On a height-adjustable clothes rail, this part sits on top of each fixed upright and houses the lock for the tube that slides in it. Heights are from the fixed tube's upper end, upward.

- Fixed tube: steel, 25.12 mm over its paint, 23.8 mm bore. The part must neither sink nor turn on it.
- Sliding tube: 22 mm, on the same axis. A ring on it, 23.4 mm across, comes up inside the fixed tube and must be stopped at height 0.
- Clamping wedge: a slit cone at 7 degrees to the axis, 23.4 mm across at its tip, at +14.5 mm; it needs about 8 mm of seat.
- Nut: lower rim at +5.5 mm when tight, 33 mm outside. Right-hand internal thread, 31 mm at the rim, narrowing upward by 1.5 degrees a side; pitch 3 mm, depth 0.7 mm, 45 degree flanks. It must have room to tighten further.
- Loads: 100 N down through the wedge, 200 N from the nut, 2 N m of torque.
- Fitted at the factory; 200,000 a year.

One moulding has to hold a tube, stop a ring, seat a wedge and carry a thread, so I make it in PP. Its socket is 32 mm deep and 24.9 mm wide, 0.22 mm tight on the painted tube, and is pressed on. The tube's end bears on an inner shoulder, so the rail's load cannot push the collar down.

Above the shoulder the bore narrows to 22.3 mm. That guides the sliding tube and catches the ring by about 0.5 mm a side. The 7 degree seat follows, and runs out at the top.

The neck carries four turns of thread, with 0.3 mm of play in the nut. Their sloping 45 degree flanks let a split cavity form them without unscrewing. The outer shoulder lies 2.5 mm below the nut's rim, which leaves room to retighten as the plastic creeps.

One core forms the socket, shoulder and guide bore, so they run true. It meets the upper core 7 mm above the shoulder, and any flash stays off the tube's seat.

The part in FreeCAD (millimetres):

```python
"""Collar. Pressed over the outer upright at the factory, from z = 0 up to its inner shoulder; the collet wedges in the cone of its threaded neck.
The upright's upper end, height 0 in the brief, lies at z = 32."""

from math import cos, pi, radians, tan
import FreeCAD as App
import Part
from FreeCAD import Vector

RUN = 0.2
SLIDE = 0.3
DRAFT = 1
LEAD_IN = 0.6
CORNER_R = 0.5
TIGHT = 0.1
OUTER_D = 25
INNER_D = 22
COLLAR_H, COLLAR_D, COLLAR_TOP_D = 35, 33.5, 33
NUT_GAP = 2.5  # left for tightening further
COLLAR_SOCKET, NECK_H = 32, 20
THREAD_D, PITCH, THREAD_DEPTH, CREST, FLANK, TAPER = 31, 3, 0.7, 0.8, 45, 1.5
THREAD_Z = 4
TURNS = 4
CONE = 7
CONE_SUNK = 8.5
COLLET_TIP = 0.7
PASS_D = INNER_D + SLIDE


def lean(length, angle=DRAFT):
    return length * tan(radians(angle))


def profile(points, z=0):
    """A closed wire through points of (radius, height above z), in the XZ plane."""
    corners = [Vector(r, 0, z + h) for r, h in points]
    return Part.makePolygon(corners + corners[:1])


def turned(*points):
    """A profile of (radius, z) points revolved about z."""
    return Part.Face(profile(points)).revolve(Vector(0, 0, 0), Vector(0, 0, 1), 360)


def rounded(shape, edge_r, z, fillet_r):
    """The shape with its circular edge of radius edge_r at height z filleted."""
    edges = [
        e for e in shape.Edges
        if isinstance(e.Curve, Part.Circle)
        and abs(e.Curve.Radius - edge_r) < 1e-5
        and abs(e.Curve.Center.z - z) < 1e-5
    ]
    return shape.makeFillet(fillet_r, edges)


def thread_r(z):
    """The thread's major radius at z above the nut's lower rim; it tapers with the draft of the nut's core."""
    return THREAD_D / 2 - lean(z, TAPER)


def cone_r(z):
    """The radius of the collar's cone at z above the collet's tip."""
    return INNER_D / 2 + COLLET_TIP + lean(z, CONE)


def thread(crest_r, root_r, z, turns):
    """A moulded right-hand trapezoidal ridge with a drafted crest, starting on +x at height z."""
    root, slope = CREST / 2 + lean(abs(crest_r - root_r), FLANK), lean(CREST, 2 * DRAFT)
    cone = Part.Cone()
    cone.Radius = crest_r
    cone.SemiAngle = radians(TAPER)
    # the helix's height is measured along the slope of its cone
    length = turns * PITCH / cos(radians(TAPER))
    line = Part.Geom2d.Line2dSegment(
        App.Base.Vector2d(0, 0), App.Base.Vector2d(-2 * pi * length / PITCH, -length)
    )
    # drawn down towards the narrow end of the cone, then turned over to rise
    helix = line.toShape(cone).rotated(Vector(0, 0, 0), Vector(1, 0, 0), 180).translated(Vector(0, 0, z))
    section = profile(
        [(root_r, -root), (crest_r + slope, -CREST / 2), (crest_r - slope, CREST / 2), (root_r, root)], z
    )
    return Part.Wire([helix]).makePipeShell([section], True, True)


top, seat = COLLAR_H + NECK_H, (OUTER_D - TIGHT) / 2
base, start, lip = [thread_r(z) - SLIDE / 2 - THREAD_DEPTH for z in (-NUT_GAP, THREAD_Z, NECK_H - NUT_GAP)]

body = turned((0, 0), (COLLAR_D / 2, 0), (COLLAR_TOP_D / 2, COLLAR_H), (base, COLLAR_H), (lip, top), (0, top))
body = rounded(body, COLLAR_D / 2, 0, CORNER_R)
# the shoulder's outer edge, then the foot of the neck
body = rounded(body, COLLAR_TOP_D / 2, COLLAR_H, 2 * CORNER_R)
body = rounded(body, base, COLLAR_H, CORNER_R)

bore = turned((0, 0), (seat + LEAD_IN, 0), (seat, 3 * LEAD_IN), (seat, COLLAR_SOCKET), (PASS_D / 2, COLLAR_SOCKET),
              (PASS_D / 2, COLLAR_H + THREAD_Z), (cone_r(-NUT_GAP), top - CONE_SUNK - NUT_GAP), (cone_r(CONE_SUNK), top), (0, top))

ridge = thread(start + THREAD_DEPTH, start - RUN / 2, COLLAR_H + NUT_GAP + THREAD_Z, TURNS)
result = body.fuse(ridge).cut(bore)
Part.show(result)
```
